A sorting flap in a chute swings 60° on a 10 mm shaft, and a hub has to join the two. With the shaft's axis and the flap's middle as datum, the flap is a 3 mm steel plate whose underside lies 10 mm above the axis, with countersunk M4 holes 40 mm to each side and 20 mm in front; the shaft takes a pressed 3 mm cross pin at the middle, its hole reamed together with the hub's, and the hub moves in a window 122 mm wide. If the flap jams at mid-swing, the shaft carries 11.3 N m, and the yearly number is four.

The flap's underside is 10 mm above the shaft's axis, so a bar 20 mm thick with the shaft in its middle plane seats the plate directly. Bright flat bar of 40 × 20 mm needs no milling: it is sawn to 110 mm, then drilled, reamed, tapped and painted. That length leaves 6 mm on each side in the window.

The bore is 10.05 mm through the full length, 10 mm from three faces, so 5 mm of steel remains around it. The bar's other 30 mm reaches forward under the flap, where two M4 threads 11 mm deep take its screws.

A 3 mm pin through hub and shaft passes the torque. At 11.3 N m each of its two shear planes carries 11.3 / 0.010 = 1,130 N, or 160 MPa. That is high for an unhardened pin, so a jam has to be tested. The pin's hole is reamed 0.03 mm under size, through hub and shaft together, since a pressed pin would not pass holes that were reamed apart.

The model, in CadQuery:

```python
"""Flap hub. Its origin lies on the shaft."""

import cadquery as cq

PITCH = {4: 0.7, 5: 0.8, 6: 1, 8: 1.25, 10: 1.5, 12: 1.75, 16: 2}
LEAD = 0.5
TIGHT = 0.03

LINER_T = 6
FLAP_Z = -16
FLAP_HUB_SCREWS = [(-40, 20), (40, 20)]
FLAP_SHAFT_D = 10


def tapped(d, depth):
    """Blind threads, with the tap drill's hole under them."""
    pitch = PITCH[d]
    r, drilled = (d - pitch) / 2, depth + 2 * pitch
    return (
        cq.Workplane("XZ")
        .polyline([(0, 0), (d / 2, 0), (d / 2, -depth), (r, -depth), (r, -drilled), (0, -drilled - 0.6 * r)])
        .close()
        .revolve(360, (0, 0, 0), (0, 1, 0))
    )


half, r = 55, -LINER_T - FLAP_Z
hub = (
    cq.Workplane("XY", origin=(0, r, 0))
    .box(2 * half, 4 * r, 2 * r)
    .faces(">X")
    .workplane(origin=(0, 0, 0))
    .hole(FLAP_SHAFT_D + 0.05)
    .edges("%CIRCLE")
    .chamfer(LEAD)
)
for x, y in FLAP_HUB_SCREWS:
    hub = hub.cut(tapped(4, 11).translate((x, y, r)))
hub = hub.faces(">Z").workplane(origin=(0, 0, 0)).hole(3 - TIGHT)

result = hub
```
